A welding robot carries its wire spool in a closed drum, and the spool needs something to turn on. We build 400 a year, one spindle each. Hire customers change spools roughly and without oil. The wire is live with the arc, and a spool may be steel, so nothing live may reach the earthed bracket.

Zero is the inside of the drum's back wall. Three M8 screws come through it on a 32 mm circle and reach 19 mm in. The drum's front wall rests on your part at 134 mm and is held there by a central M6 thumb screw.

The spool weighs 15.6 kg full, is 100 to 103 mm wide and has a bore of 50.5 to 53 mm. In front of it come a felt 2.9 mm thick, a 2 mm steel washer, a spring and an M20 × 1.5 hand nut, whose thread sits at 127 to 133 mm with the wide spool. The washer must slide but not turn; its round hole is 20.6 mm, with a flat 8.8 mm from the centre.

Acetal does both jobs: it insulates even a steel spool, and it lets the spool turn dry. The load is small. 153 N at about 58 mm gives 9 N m, under 1 MPa in a 50 mm bar.

The spindle is turned in one piece. An 80 mm flange, 7 mm thick, keeps the spool off the drum and steadies it on the wall. The 50 mm barrel fits every bore, and its last 13 mm taper to 40 mm so that a heavy spool finds its way on. It ends at 105 mm, short of even a 100 mm spool's face at 107, so the felt always presses on the spool and not on the spindle.

A 20 mm shank follows to 134 mm, its last 20 mm threaded M20 × 1.5. A flat 8.5 mm from its axis runs over the last 26 mm, from 108, and so still guides the washer when a narrow spool lets it move in by 3 mm.

The M8 threads are 20.9 mm deep, as plastic needs length. An M6 thread in the end takes the thumb screw.

The part in build123d (millimetres):

```python
"""Spool spindle. Insulates the live wire from the earthed bracket, even on a steel spool. Its end is M20 x 1.5, with a flat for the brake washer.

Here z = 0 is the outside of the drum's back wall, 3 mm behind the brief's zero, so heights read 3 mm more than in the brief.
"""

import math
from typing import NamedTuple
from build123d import *

X = Vector(1, 0, 0)
Y = Vector(0, 1, 0)
Z = Vector(0, 0, 1)
METRIC = {3: (0.5, 3.4, 6.2, 5.5, 5.7, 1.65, 2.5), 4: (0.7, 4.5, 7.6, 7, 7.6, 2.2, 3), 5: (0.8, 5.5, 9.5, 8.5, 9.5, 2.75, 4),
          6: (1, 6.6, 11, 10, 10.5, 3.3, 5), 8: (1.25, 9, 14.5, 13, 14, 4.4, 6), 10: (1.5, 11, 17.5, 16, 17.5, 5.5, 8)}


def on(at, way):
    """The plane through a point that looks along way."""
    return Plane(at, X if abs(Vector(way).X) < 0.9 else Y, way)


def polar(radius, angle):
    return radius * math.cos(math.radians(angle)), radius * math.sin(math.radians(angle))


def ring(plane, pcd, angles, first=0):
    """Points on a bolt circle, at the given angles or so many evenly spaced."""
    angles = [first + 360 * k / angles for k in range(angles)] if isinstance(angles, int) else angles
    return [plane.from_local_coords(polar(pcd / 2, a)) for a in angles]


class Bolts(NamedTuple):
    """A set of screws. The spots lie on the joint face, way points to the heads, and grip is what the heads clamp."""
    size: int
    length: float
    grip: float
    way: Vector
    spots: list
    kind: str = "ISO4762"

    pitch = property(lambda s: METRIC[s.size][0])
    core = property(lambda s: round(s.size - s.pitch + 0.01, 1))
    thread = property(lambda s: round(s.length - s.grip + 1.5 * s.pitch + 0.1, 1))
    drilled = property(lambda s: round(s.thread + 1.6 * s.pitch, 1))
    heads = property(lambda s: [Vector(p) + s.way * s.grip for p in s.spots])

    def moved(self, place):
        there = lambda p: (place * Pos(p)).position
        return self._replace(way=there(self.way) - place.position, spots=[there(p) for p in self.spots])


def circle_bolts(size, length, grip, z, way, pcd, angles, first=0, kind="ISO4762"):
    return Bolts(size, length, grip, way, ring(Plane.XY.offset(z), pcd, angles, first), kind)


BRACKET_T = 8
DRUM_HALF = 69
DRUM_GAP = 2
DRUM_WALL = 3
SWELL = 0.06  # room for the formed sheet, which comes a little thick
SPOOL_W = 103
SPINDLE_D = 50
SPINDLE_FLANGE, SPINDLE_T, SPINDLE_END, SPINDLE_FLAT, FLAT_L = 80, 7, 20, 8.5, 26
SPINDLE_BOLTS = circle_bolts(8, 30, DRUM_WALL + SWELL + BRACKET_T, DRUM_WALL, -Z, 32, 3, 90)
SPINDLE_L = 2 * DRUM_HALF + DRUM_GAP - 2 * DRUM_WALL
DRUM_SCREW = Bolts(6, 16, DRUM_WALL + SWELL, Z, [Z * (SPINDLE_L + DRUM_WALL)])


def belted(wheels, inset=0.0):
    """The face inside a band that runs anticlockwise round circles (x, y, radius); a negative radius is a hollow corner."""
    wheels = [(Vector(x, y), r - inset) for x, y, r in wheels]
    pairs = list(zip(wheels, wheels[1:] + wheels[:1]))
    heads = [math.atan2((b - a).Y, (b - a).X) + math.asin(max(-1, min(1, (r - s) / (b - a).length))) for (a, r), (b, s) in pairs]
    touch = lambda c, r, head: c + Vector(math.sin(head), -math.cos(head)) * r
    edges = []
    for k, ((a, r), (b, s)) in enumerate(pairs):
        if r:
            sweep = (heads[k] - heads[k - 1]) % math.tau if r > 0 else -((heads[k - 1] - heads[k]) % math.tau)
            edges.append(Edge.make_three_point_arc(*(touch(a, r, heads[k - 1] + sweep * t) for t in (0, 0.5, 1))))
        if (touch(a, r, heads[k]) - touch(b, s, heads[k])).length > 1e-5:
            edges.append(Edge.make_line(touch(a, r, heads[k]), touch(b, s, heads[k])))
    return Face(Wire(edges))


def outline(corners):
    """The face inside corners (x, y) or (x, y, radius)."""
    points = [Vector(c[0], c[1]) for c in corners]
    if sum(a.cross(b).Z for a, b in zip(points, points[1:] + points[:1])) < 0:
        return outline(corners[::-1])
    wheels = []
    for k, (p, c) in enumerate(zip(points, corners)):
        u, v = (points[k - 1] - p).normalized(), (points[(k + 1) % len(points)] - p).normalized()
        if len(c) > 2 and c[2]:
            p = p + (u + v).normalized() * (c[2] / math.sin(math.acos(u.dot(v)) / 2))
        wheels.append((p.X, p.Y, math.copysign(c[2], v.cross(u).Z) if len(c) > 2 else 0))
    return belted(wheels)


def oblong(w, h, r, x=0, y=0):
    return [(x + i * (w / 2 - r), y + j * (h / 2 - r), r) for i, j in ((1, 1), (-1, 1), (-1, -1), (1, -1))]


def prism(face, plane, a, b, mode=Mode.ADD):
    """Extrudes a face from a to b above a plane."""
    extrude(plane.offset(a) * face, b - a, dir=plane.z_dir, mode=mode)


def turned(profile, plane=Plane.XY, mode=Mode.ADD):
    """Revolves corners (radius, height) about a plane's z."""
    revolve(Plane(plane.origin, plane.x_dir, -plane.y_dir) * outline(profile), Axis(plane.origin, plane.z_dir), mode=mode)


def solid_of(skin):
    """Closes a skin of (radius, height) corners to the axis."""
    return [(0, skin[0][1]), *skin, (0, skin[-1][1])]


def sunk(*holes):
    """Cuts round holes, each a profile of (radius, height along way), its spots and its way."""
    add([on(p, way) * Solid.revolve(Plane.XZ * outline(profile), 360, Axis.Z) for profile, spots, way in holes for p in spots], mode=Mode.SUBTRACT)


def tapped(*sets, through=0):
    """Tapped holes, plain at the major diameter: blind, or through a wall."""
    holes = []
    for b in sets:
        r, c = b.size / 2, b.core / 2
        blind = [(0, 1), (r, 1), (r, -b.thread), (c, -b.thread), (c, -b.drilled), (0, -b.drilled - c * math.tan(math.radians(20)))]
        holes.append((solid_of([(r, -through), (r, 4)]) if through else blind, b.spots, b.way))
    sunk(*holes)


SPINDLE_TOP, SPOOL_Z = DRUM_WALL + SPINDLE_L, DRUM_WALL + SPINDLE_T
SPINDLE = [(SPINDLE_FLANGE / 2, DRUM_WALL), (SPINDLE_FLANGE / 2, SPOOL_Z), (SPINDLE_D / 2, SPOOL_Z), (SPINDLE_D / 2, SPOOL_Z + SPOOL_W - 18),
           (SPINDLE_D / 2 - 5, SPOOL_Z + SPOOL_W - 5), (SPINDLE_END / 2, SPOOL_Z + SPOOL_W - 5), (SPINDLE_END / 2, SPINDLE_TOP - 1), (SPINDLE_END / 2 - 1, SPINDLE_TOP)]

with BuildPart() as spindle:
    turned(solid_of(SPINDLE))
    tapped(SPINDLE_BOLTS, DRUM_SCREW)
    prism(belted(oblong(10, 30, 0, SPINDLE_FLAT + 5)), Plane.XY, SPINDLE_TOP - FLAT_L, SPINDLE_TOP, Mode.SUBTRACT)

result = spindle.part
```
